- Fairing round a drone's motor and speed controller at the end of an arm. It carries no thrust.
- Datum: the rotor's axis is z, the arm's axis is x, and the arm comes from -x.
- Arm: 33 mm tube, ends at x = -52. A 30 mm round metal mount runs on from it to x = -33 and beyond.
- Motor: 56 mm diameter, spins, goes in from above. Phase leads of 2 mm pass up beside it.
- Propeller: its lowest parts sweep at about z = 32.
- Speed controller, 22 x 44 x 9 mm, goes in from below on a 51 mm round cover whose underside is at z = -33.2. The cover is open on both sides of the controller, to let air in and water out.
- Open to rain, sun and propeller wash; water must drain.
- 1,200 a year, painted to match the arm.

The form is a hollow barrel, wider inside than at either opening, with a neck at the side. An injection mould's core couldn't come out of it. Rotational moulding in PA6 needs no core and gives an even 2 mm wall, enough for a piece that carries only wind and handling.

The barrel is 79 mm across and runs from z = -34 to 29, which keeps it 3 mm under the blades. Its mouth is 62 mm, so the motor turns with 3 mm all round. The lower opening is 52 mm: the controller measures 49.2 mm across its corners and passes, and the cover keeps 0.5 mm all round.

The neck is 33 mm outside and butts flush on the arm. Its bore is milled to 30.2 mm for a bond on the mount, because a moulded inner face isn't accurate enough. That leaves 1.4 mm of wall. An 8 mm radius blends neck and barrel, so the powder flows and the wall stays even.

CAD program (FreeCAD, mm):

```python
"""Pod."""

import math
import FreeCAD as App
import Part
from FreeCAD import Vector

GLUE = 0.1  # bond line
WALL = 2
ARM_D = 33
NECK_X = -52  # the pod butts flush on the arm; the seam is filled and painted
POD_R, POD_ARC, POD_EDGE, POD_BLEND = 39.5, 68, 6, 8
POD_TOP, POD_BOTTOM = 29, -34
MOUTH_D = 62
POD_OPENING = 52
MOUNT_WEB = -33
MOUNT_D = 30


def barrel_r(z, inset):
    return POD_R - POD_ARC + math.sqrt((POD_ARC - inset) ** 2 - z ** 2)


def pod_form(inset, neck, top):
    """The closed pod with its neck, inset from the outer skin; the rotor's axis is Z."""
    bottom = POD_BOTTOM + inset
    edge_r = POD_EDGE - inset

    # the bottom edge's rounding touches the barrel's arc from inside
    arc_centre = Vector(POD_R - POD_ARC, 0, 0)
    edge_z = bottom + edge_r
    edge_centre = Vector(barrel_r(edge_z, POD_EDGE), 0, edge_z)
    outward = (edge_centre - arc_centre).normalize()
    halfway = (outward + Vector(0, 0, -1)).normalize()
    edge_start = Vector(edge_centre.x, 0, bottom)
    edge_end = edge_centre + outward * edge_r

    rim = Vector(barrel_r(top, inset), 0, top)
    half = Part.Wire([
        Part.Arc(edge_end, Vector(POD_R - inset, 0, 0), rim).toShape(),
        Part.LineSegment(rim, Vector(0, 0, top)).toShape(),
        Part.LineSegment(Vector(0, 0, top), Vector(0, 0, bottom)).toShape(),
        Part.LineSegment(Vector(0, 0, bottom), edge_start).toShape(),
        Part.Arc(edge_start, edge_centre + halfway * edge_r, edge_end).toShape(),
    ])
    closed = Part.Face(half).revolve(Vector(0, 0, 0), Vector(0, 0, 1), 360)

    circle = Part.Face(Part.Wire(Part.makeCircle(ARM_D / 2 - inset)))
    # XY to YZ
    circle.Placement = App.Placement(Vector(0, 0, 0), App.Rotation(Vector(1, 1, 1), 120))
    closed = closed.fuse(circle.extrude(Vector(neck, 0, 0)))

    # the seam between barrel and neck is the only free curve
    seam = [e for e in closed.Edges if isinstance(e.Curve, Part.BSplineCurve)]
    return closed.makeFillet(POD_BLEND + inset, seam)


pod = pod_form(0, NECK_X, POD_TOP)
pod = pod.cut(pod_form(WALL, NECK_X - WALL, POD_TOP + WALL))
pod = pod.cut(Part.makeCylinder(MOUTH_D / 2, 2 * WALL, Vector(0, 0, POD_TOP - 2 * WALL)))
pod = pod.cut(Part.makeCylinder(POD_OPENING / 2, 2 * WALL, Vector(0, 0, POD_BOTTOM)))
pod = pod.cut(Part.makeCylinder(MOUNT_D / 2 + GLUE, MOUNT_WEB - NECK_X, Vector(NECK_X, 0, 0), Vector(1, 0, 0)))

result = pod
Part.show(result)
```
